A wheelchair's battery slides into a plastic box and is caught from behind by a latch bolt. When it is latched, 8.5 mm remain between its front face and the box's front wall, which leans by under 1°. To let the bolt snap up, the battery must be able to go about 2 mm deeper, and afterwards something has to press it back against the bolt so that it doesn't rattle. There is room for two such pieces on the wall, 38 mm to each side of the middle, each up to 30 mm square. They see damp and road vibration; 4,000 are needed a year.

The piece must be thicker than the gap and still give way by another 2 mm. Closed-cell foam does both and doesn't soak up water. At 12 mm thick it is squeezed by 30% in the 8.5 mm gap. With the battery pushed fully home it is squeezed by about 45%, still short of solid.

A metal spring would need a seat and a fixing. Foam with an adhesive back simply sticks to the wall, and it follows the wall's slight lean by itself.

It is a 20 mm square, cut from sheet on a steel-rule die, which needs no mould. The corners have a 2 mm radius, so that they don't start to peel. Its stiffness after years of squeeze has to be tested.

The model, in build123d:

```python
"""Battery buffer. Squeezed by 30%, the two keep the battery against its bolt."""

import math
from build123d import *

DRAFT = 1
BUFFER = (20, 12)
SLOPE = math.tan(math.radians(DRAFT))


def sketch(points, plane=Plane.XY, height=0):
    """A face through corners (x, y) or (x, y, radius)."""
    spots, bends = [Vector(p[0], p[1]) for p in points], []
    for k, here in enumerate(spots):
        r = points[k][2] if len(points[k]) > 2 else 0
        a, b = (spots[k - 1] - here).normalized(), (spots[(k + 1) % len(spots)] - here).normalized()
        half = math.acos(max(-1, min(1, a.dot(b)))) / 2
        bends.append((here + a * (r / math.tan(half)), here + (a + b).normalized() * (r / math.sin(half) - r), here + b * (r / math.tan(half))) if r else (here, None, here))
    edges = []
    for (start, middle, end), following in zip(bends, bends[1:] + bends[:1]):
        if middle is not None:
            edges.append(Edge.make_three_point_arc(start, middle, end))
        if (following[0] - end).length > 1e-6:
            edges.append(Edge.make_line(end, following[0]))
    return plane.offset(height).location * Face(Wire(edges))


def oblong(x0, x1, y0, y1, r=0):
    return [(x0, y0, r), (x1, y0, r), (x1, y1, r), (x0, y1, r)]


def boss(x, y, r, root, tip, plane=Plane.XY, slope=SLOPE):
    """A round boss or core pin, r at its tip and thicker by the draft at its root."""
    base = Plane(plane.from_local_coords((x, y, root)), x_dir=plane.x_dir, z_dir=plane.z_dir * math.copysign(1, tip - root))
    return Solid.make_cone(r + abs(tip - root) * slope, r, abs(tip - root), base) if slope else Solid.make_cylinder(r, abs(tip - root), base)


def pin(x, y, r, start, end, plane=Plane.XY):
    return boss(x, y, r, start, end, plane, 0)


BUFFER_PLAN = oblong(-BUFFER[0] / 2, BUFFER[0] / 2, -BUFFER[0] / 2, BUFFER[0] / 2, 2)
points = BUFFER_PLAN
t = BUFFER[1]
holes = ()
plane = Plane.XY
height = 0

with BuildPart() as part:
    extrude(sketch(points, plane, height), t, dir=plane.z_dir)
    if holes:
        add([pin(x, y, d / 2, height - 1, height + t + 1, plane) for x, y, d in holes], mode=Mode.SUBTRACT)

result = part.part
```
